- Turns a flat tailpiece's rotation into the stroke of a deadbolt, through two links. Origin: the tailpiece's axis; the door's edge lies toward -x.
- Tailpiece: 1.5 x 5 mm, passes right through; 1.5 Nm. At the thrown end its wide side leans 58° from vertical, top toward the edge.
- Link pin, 3.5 mm: at (-17.4, 1.8) thrown and (9.3, 14.8) withdrawn, a swing of 116°. The links' inner faces are 4.2 mm apart.
- Bearings: 8.2 mm holes in two 1.2 mm sheets, 8.6 mm apart inside.
- Stops: 4 mm rivets at (-20.5, -2.6) and (14.6, 12.6).
- An M5 screw passes at (-11, 0), and another at (11, 0).
- A flat spring leaf below, its free top 3.75 mm under the axis, must hold the crank at both ends. It may be bent 1.8 mm.
- With the thrown bolt pushed, link pin and stop together press 750 N toward the axis.
- Greased, 100,000 cycles, 50,000 a year.

An arm, a cam and two journals stacked along one axis suit pressing and sintering; the steel is hardened for the cam and the pin.

Thrown, the straight line from axis to pin runs through the M5 screw. The arm therefore arches over it, with 1 mm of air. It is 4 mm thick to fit between the links and 6.8 mm wide, but only 4.1 mm remains at the thinnest place over the screw. There the 750 N acts 4.2 mm off the middle: 750 x 4.2 / 11.2 = 281 MPa, plus about 46 MPa of compression.

The 8 mm journals run in the sheets. The tailpiece's slot is 1.7 x 5.2 mm and leaves 1.3 mm of wall at its corners.

The cam has a 5.5 mm radius and two flats, 4.1 mm from the axis. They lie 126° apart, 5° past each stop, so the leaf still presses the arm home when it rests on a rivet. Between the ends the leaf bends 5.5 - 3.75 = 1.75 mm.

The flats can't be pressed: they stand only 0.1 mm outside the 8 mm journals, and the punch for the cam's end face would be as thin there. The cam is therefore pressed round, which gives that punch 1.5 mm all round, and the two flats are milled before hardening. The cutter clears the journals by 0.1 mm and the arm by 0.7 mm. The model builds the form for pressing first, then cuts the flats from it.

The model, in OpenSCAD:

```openscad
// Crank, at the thrown end. The tailpiece's axis lies at z = -6, not at the origin.

$fn = 96;

BOLT_THROW = 25.4;
CASE_T = 1.2;
CHEEK_Y = 4.3;
TONGUE_Y = 7.9;
PLUG_Z = -6;
BOLT_SCREWS = [[11, PLUG_Z], [-11, PLUG_Z]];
CRANK_D = 8;
CRANK_R = 17.5;
CRANK_T = 4;
CRANK_ARM = 6.8;
CRANK_THROWN = 174;
CRANK_PIN_D = 3.5;
CRANK_AXIS = [0, PLUG_Z];
BOLT_PIN = [-56, 6.3];
CRANK_PIN = CRANK_AXIS + CRANK_R * [cos(CRANK_THROWN), sin(CRANK_THROWN)];
CRANK_CREST = BOLT_SCREWS[1] + [0, 4.6];
LINK = BOLT_PIN - CRANK_PIN;
DRAWN = BOLT_PIN + [BOLT_THROW, 0] - CRANK_AXIS;
CRANK_TURN = CRANK_THROWN - (atan2(DRAWN.y, DRAWN.x)
    - acos((pow(norm(DRAWN), 2) + pow(CRANK_R, 2) - pow(norm(LINK), 2)) / (2 * norm(DRAWN) * CRANK_R)));
CRANK_LEAN = CRANK_TURN / 2;
DETENT_R = 5.5;
DETENT_FLAT = 4.1;
DETENT_OVER = 5;
TAIL_T = 1.5;
TAIL_W = 5;
TAIL_FILLET = 0.1;

// Stands an XZ profile up, reaching y = -half_y to half_y.
module plate(half_y) {
    rotate([90, 0, 0])
        linear_extrude(height = 2 * half_y, center = true)
            children();
}

// One leg of the arm, from the crest to an end.
module arm_slot(end) {
    hull()
        for (p = [CRANK_CREST, end])
            translate(p) circle(d = CRANK_ARM);
}

// arm, arched over the M5 screw
module arm() {
    plate(CRANK_T / 2)
        difference() {
            union() {
                arm_slot(CRANK_AXIS);
                arm_slot(CRANK_PIN);
            }
            translate(BOLT_SCREWS[1]) circle(d = 7);
            translate(CRANK_PIN) circle(d = CRANK_PIN_D + 0.1);
        }
}

// cam, pressed round; each milled flat lies past its stop, so the leaf keeps pressing the arm home
module flats() {
    plate(CHEEK_Y)
        translate(CRANK_AXIS)
            for (a = [-90 - DETENT_OVER, -90 + CRANK_TURN + DETENT_OVER])
                rotate(a)
                    translate([DETENT_FLAT + 1, 0])
                        square([2, 2 * DETENT_R], center = true);
}

module cam() {
    plate(CHEEK_Y - 0.1)
        translate(CRANK_AXIS) circle(r = DETENT_R);
}

module journal() {
    plate(CHEEK_Y + CASE_T + 0.2)
        translate(CRANK_AXIS) circle(d = CRANK_D);
}

module tail() {
    plate(TONGUE_Y)
        translate(CRANK_AXIS)
            rotate(CRANK_LEAN)
                offset(r = TAIL_FILLET)
                    offset(delta = -TAIL_FILLET)
                        square([TAIL_T + 0.2, TAIL_W + 0.2], center = true);
}

difference() {
    union() {
        arm();
        cam();
        journal();
    }
    tail();
    flats();  // milled before hardening
}
```
